4,000,000 a year of this spring contact go into RJ45 jacks. Coordinates in mm: y forwards from the jack's rear, z up from its underside. It is soldered into a 0.75 hole at y 16.6 in a board that fills z 2.0 to 3.0 and ends at y 21.9. A carrier groove, 0.4 wide, grips it and supports its underside at z 3.78 up to y 20.6, after a bend of 0.9 inner radius. The room ahead ends at y 26.5, with its floor at z 1.33. The free end rests, preloaded, in a 0.6 wide comb slot: its upper face touches a rounded edge near y 16.3, z 8.2, and the slot ends at y 15.5 and z 9.7. A plug's blade touches at about y 19.1 and presses it down by 0.3 to 0.7, 750 times. It must push back with 1 N or more and carry 1.5 A. Neighbours sit at 1.02 pitch, at least 0.36 apart.

The blade sits only 2.5 mm ahead of the tail, too close for a straight spring. The contact therefore runs forwards, turns in a hairpin at y 26 and returns as a 9.6 mm beam, which the comb holds at 24 degrees. The tip turns up to 70 degrees inside the comb.

It is phosphor bronze, stamped from 0.45 mm strip, formed and gold plated for wear. It is 0.45 mm wide, which the groove grips by 0.05 mm, and 0.6 mm at the hairpin, where it bends most. That leaves 0.42 mm to a neighbour. I estimate 1.4 N on a middle plug. On a 6.9 mm lever this gives 9.7 N·mm, or 480 MPa in the hairpin. Tight plugs go past the elastic limit and leave a slight set, so force is to be tested at both ends of the stroke.

The hairpin is formed 3.5 degrees more open than it sits, with the free beam at 27.5 degrees. On the 6.9 mm lever that is a preload of 0.4 mm. At about 1.6 N/mm the contact then pushes back with 1.6 × (0.3 + 0.4) = 1.1 N at a stroke of 0.3. Formed as it sits in the comb, it would have no preload and give only 0.5 N, half of what is needed; the 1.4 N counts on the preload too. The free tip reaches up to z 9.54, so it still enters its slot, which ends at z 9.7.

The bends share one centreline radius, 1.125 mm. The tail's end is chamfered to enter its hole.

The part in CadQuery (millimetres):

```python
"""Long contact, drawn as it is formed, before the comb presses its beam down. Its tail stands on the z axis: y 0 here is y 16.6 in the jack."""

from math import copysign, cos, radians, sin
import cadquery as cq

PLAY = 0.1
WALL = 1.1  # the jack's wall ahead of the hairpin's room
LENGTH = 27.6
HEAD_Y = LENGTH - 12.1
COMB_TOP = 9.75
BAY_END = LENGTH - WALL
TAIL_Z = 1.5
CONTACT_W, CONTACT_T = 0.45, 0.45  # 1.4 N and 480 MPa under a plug's blade, 1.1 to 1.7 N over the plug's tolerances
BEND_R = 2.5 * CONTACT_T
TIP_Y, TIP_L, TIP_ANGLE = HEAD_Y + 0.35, 0.5, 70  # low enough to enter its slot while the hairpin still stands open
LONG_Y = 16.6
LEG_Z = 4.0
LEG_ANGLE = 32
HAIRPIN_Y = 24.9
HAIRPIN_Z = 2.9
BEAM_ANGLE = 24  # seated in the comb, as are TIP_Y and TIP_ANGLE
PRELOAD = 3.5  # degrees by which the hairpin is formed more open, for 1 N at the shortest stroke
HAIRPIN_W, NARROW_Y, WIDE_Y = 0.6, 23.5, 24.0  # wider where it bends most, and 0.42 from its neighbours (IEC 60603-7: 0.36)


def symmetric(*half):
    """An outline's points from its right half, given from the bottom up."""
    return [*half, *[(-u, v) for u, v in reversed(half)]]


def contact_form(row):
    """From the tail's end: its length, then each turn with the straight after it. The hairpin stands open by its preload, until the upturned tip rests in the comb."""
    fall, rise, tip = radians(LEG_ANGLE), radians(BEAM_ANGLE), radians(TIP_ANGLE)
    leg = (LEG_Z - HAIRPIN_Z + BEND_R * (2 * cos(fall) - 1)) / sin(fall)
    level = HAIRPIN_Y - row - BEND_R * (1 + 2 * sin(fall)) - leg * cos(fall)
    beam = (HAIRPIN_Y - TIP_Y - BEND_R * (sin(tip) - 2 * sin(rise)) - TIP_L * cos(tip)) / cos(rise)
    return LEG_Z - BEND_R - TAIL_Z, [(-90, level), (-LEG_ANGLE, leg), (180 + LEG_ANGLE - BEAM_ANGLE - PRELOAD, beam), (BEAM_ANGLE - TIP_ANGLE, TIP_L)]


def draw_side(outline, heading, start, bends):
    """Draws one side of the strip, with the metal on the left; returns the outline and its last heading."""
    outline = outline.polarLine(start, heading)
    for turn, run in bends:
        radius = BEND_R + copysign(CONTACT_T / 2, turn)
        chord = 2 * radius * sin(radians(abs(turn) / 2))
        direction = radians(heading + turn / 2)
        heading += turn
        outline = outline.tangentArcPoint((chord * cos(direction), chord * sin(direction))).polarLine(run, heading)
    return outline, heading


row = LONG_Y

tail, bends = contact_form(row)
turns = [turn for turn, _ in bends]
runs = [tail] + [run for _, run in bends]
bends_back = [(-turn, run) for turn, run in zip(reversed(turns), reversed(runs[:-1]))]

# up one side of the strip, across the tip and back down the other side
outline = cq.Workplane("YZ").moveTo(CONTACT_T / 2, TAIL_Z)
outline, heading = draw_side(outline, 90, tail, bends)
outline = outline.polarLine(CONTACT_T, heading + 90)
outline, _ = draw_side(outline, heading + 180, runs[-1], bends_back)
strip = outline.close().extrude(HAIRPIN_W, both=True)

plan = (
    cq.Workplane("XY", origin=(0, -row, 0))
    .polyline(
        symmetric((CONTACT_W / 2, HEAD_Y), (CONTACT_W / 2, NARROW_Y), (HAIRPIN_W / 2, WIDE_Y), (HAIRPIN_W / 2, BAY_END))
    )
    .close()
    .extrude(COMB_TOP)
)

contact = strip.intersect(plan).faces("<Z").edges("|Y").chamfer(PLAY)

result = contact
```
